A robot's turret is turned by this gear. Take the waist axis and the column's underside as datum, with heights measured downward.

The column has a spigot of Ø244.85, 4 long. The outer ring of the waist bearing, Ø295, has its top face at 8 and reaches down to 43. Twelve M10 screws on Ø270, the first at 15°, come up through the ring into the column.

A pinion with 24 teeth, module 3, 20°, stands at 216 centres; its teeth span 0 to 29. The ratio is 5:1. Torque peaks at 400 N m, and at 675 N m when the drive's clutch slips.

A stop piece hangs under the gear on the 180° side, by two M8 at (−162, ±13) and two Ø10 pins at (−161, ±32). It takes knocks of 11 kN at radius 220.

Greased, under a cover. 60 a year.

Ratio and centres fix 120 teeth of module 3 on a Ø360 pitch circle. At clutch slip the teeth carry 675 / 0.18 = 3.75 kN. Over 29 mm of engaged face that is roughly 95 MPa at the root, comfortable for 42CrMo4. The blank is flame-cut, milled and hobbed, and held by its middle until that is cut out.

I make it 30 thick and let it drop over the bearing. A Ø295.15 seat, 22 deep, centres it on the ring, and an 8 mm lip is clamped between ring and column by the screws that are there anyway. A Ø245 bore takes the column's spigot.

Between seat and tooth roots the rim is 28.7 wide. That leaves room for the stop's threads, 19 deep, and its pin holes. These are Ø9.98, so the pins stay pressed in when the stop piece comes off.

The model, in CadQuery:

```python
"""Waist wheel. z runs up from its own underside; the column's underside lies at z = 30."""

import math
import cadquery as cq

THREAD = {3: 0.5, 4: 0.7, 5: 0.8, 6: 1, 8: 1.25, 10: 1.5, 12: 1.75, 16: 2, 20: 2.5}
CLEAR = {3: 3.4, 4: 4.5, 5: 5.5, 6: 6.6, 8: 9, 10: 11}
WIDE_SLIP = 0.15  # play on the diameter of a fit pushed together by hand, over 100 across
LEAD = 0.5  # lead-in chamfer
SLEW_OD = 295
SLEW_OUTER_PCD = 270
SLEW_SCREWS = 12
MODULE = 3
WHEEL_TEETH = 120
BACKLASH = 0.2
WHEEL_T, WHEEL_LIP, WHEEL_BORE = 30, 8, 245
WHEEL_SEAT = SLEW_OD + WIDE_SLIP  # the bought ring keeps its size
STRIKER_SCREWS, STRIKER_DOWELS = [(162, -13), (162, 13)], [(161, -32), (161, 32)]
PIN_GRIP = 0.02


def polar(radius, angle):
    return radius * math.cos(math.radians(angle)), radius * math.sin(math.radians(angle))


def tan(angle):
    return math.tan(math.radians(angle))


def tapped(x, y, size, depth):
    """Cutter for a blind tapped hole going up from z = 0, drilled two pitches deeper."""
    core, end = round(size - THREAD[size] + 0.01, 1) / 2, depth + 2 * THREAD[size]
    return (
        cq.Workplane("XZ", origin=(x, y, 0))
        .polyline([(0, 0), (size / 2, 0), (size / 2, depth), (core, depth), (core, end), (0, end + core * tan(20))])
        .close()
        .revolve(360, (0, 0), (0, 1))
    )


def half_tooth(teeth, module, radius, backlash):
    """Half the angle that an involute tooth of 20 degrees takes up at this radius."""
    pitch = module * teeth / 2
    lean = math.acos(min(1, pitch * math.cos(math.radians(20)) / radius))
    return math.degrees(math.pi / 2 / teeth - backlash / 2 / pitch + tan(20) - math.radians(20) - math.tan(lean) + lean)


def gear_outline(teeth):
    """Spur teeth of the waist, with a tooth on +x."""
    pitch = MODULE * teeth / 2
    root, tip = pitch - 1.25 * MODULE, pitch + MODULE
    flank = (2 * root + tip) / 3

    def at(k, side, radius):
        return polar(radius, 360 * k / teeth + side * half_tooth(teeth, MODULE, radius, BACKLASH / 2))

    outline = cq.Workplane("XY").moveTo(*at(0, -1, root))
    for k in range(teeth):
        if k:
            outline = outline.lineTo(*at(k, -1, root))
        outline = (
            outline.threePointArc(at(k, -1, flank), at(k, -1, tip))
            .threePointArc(at(k, 0, tip), at(k, 1, tip))
            .threePointArc(at(k, 1, flank), at(k, 1, root))
        )
    return outline.close()


def make_waist_wheel():
    seat, bore = WHEEL_SEAT / 2, WHEEL_BORE / 2
    opening = (
        cq.Workplane("XZ")
        .polyline([
            (0, 0), (seat + 1, 0), (seat, 1), (seat, WHEEL_T - WHEEL_LIP),
            (bore, WHEEL_T - WHEEL_LIP), (bore, WHEEL_T - LEAD), (bore + LEAD, WHEEL_T), (0, WHEEL_T),
        ])
        .close()
        .revolve(360, (0, 0), (0, 1))
    )
    wheel = gear_outline(WHEEL_TEETH).extrude(WHEEL_T).cut(opening)
    wheel = (
        wheel.faces(">Z").workplane(origin=(0, 0, 0))
        .polarArray(SLEW_OUTER_PCD / 2, 15, 360, SLEW_SCREWS)
        .hole(CLEAR[10])
    )
    for x, y in STRIKER_SCREWS:
        wheel = wheel.cut(tapped(-x, y, 8, 19))
    dowel = 10 - PIN_GRIP
    return (
        wheel.faces("<Z").workplane(origin=(0, 0, 0))
        .pushPoints([(-x, y) for x, y in STRIKER_DOWELS])
        .cskHole(dowel, dowel + 2 * LEAD, 90)
    )


result = make_waist_wheel()
```
